The front axle of a four-wheeled irrigation cart is split, because a steering tail swings through its middle. This part is one half; the other side takes the same piece.

Distances are from the cart's centre line, heights from the ground:
- The first 70 mm must stay free for the tail, whose stop plate (6.35 mm) closes the beam's inner end.
- An upright kingpin sleeve, 38.1 mm outside, is welded through it at 375 mm.
- The steering knuckle has arms below 211 mm and above 331 mm, and an upright web that sweeps round the kingpin at 42 mm radius.
- A 50.8 mm square frame rail meets it from behind at 259.6 mm, between heights 270 and 320.8. Between them lies a welded doubler, 70 mm wide and 4.76 mm thick, from height 219.2 to 320.8.
- The wheel's middle is at 500 mm. It may carry 200 kg.

Outdoor use, 200 a year.

The wheel's 1.96 kN acts 240 mm outside the frame rail, so the beam sees 0.47 kN m. A tall section suits that: rectangular tube 101.6 × 50.8 × 2 mm, standing on edge. Stress at the rail is about 30 MPa. At the kingpin hole, which cuts most of the top and bottom walls, it is about the same, since the moment there is only 0.25 kN m. S235 is enough.

The height also gives the kingpin sleeve a long grip while both knuckle arms stay clear. The tube is 322.3 mm long. With a 6.35 mm cap on its outer end it stops at 405 mm, where its corners are 39 mm from the kingpin, inside the web's 42 mm sweep.

It is sawn square and drilled 38.5 mm through for the sleeve. A 28 × 50 mm window is milled in the front wall.

The model, in CadQuery:

```python
"""Axle beam: x runs outward from the tube's inner end, 76.35 mm from the cart's centre line.
z = 0 is its mid-height, 270 mm above the ground, and +y is the front; the other side's beam is turned over."""

import cadquery as cq

MEDIUM = 6.35
TUBE = 50.8
TUBE_WALL = 2
TUBE_R = 4
HALF = TUBE / 2
BEAM_H, BEAM_GAP, BEAM_END = 101.6, 140, 405
BEAM_Y = BEAM_GAP / 2 + MEDIUM
BEAM_L = BEAM_END - MEDIUM - BEAM_Y
BEAM_SLOT_Y, BEAM_SLOT = 290, (28, 50, 8)
KING_Y = 375
SLEEVE_HOLE = 38.5


def box_bar(height, width, radius):
    return cq.Workplane("YZ").rect(width, height).extrude(BEAM_L).edges("|X").fillet(radius)


def beam_slot():
    length, height, radius = BEAM_SLOT
    return (
        cq.Workplane("XZ", origin=(BEAM_SLOT_Y - BEAM_Y, HALF, 0))
        .rect(length, height)
        .extrude(TUBE_WALL)
        .edges("|Y")
        .fillet(radius)
    )


sleeve_hole = (
    cq.Workplane("XY", origin=(KING_Y - BEAM_Y, 0, 0))
    .circle(SLEEVE_HOLE / 2)
    .extrude(BEAM_H / 2, both=True)
)

beam = (
    box_bar(BEAM_H, TUBE, TUBE_R)
    .cut(box_bar(BEAM_H - 2 * TUBE_WALL, TUBE - 2 * TUBE_WALL, TUBE_R - TUBE_WALL))
    .cut(sleeve_hole)
    .cut(beam_slot())
)

result = beam
```
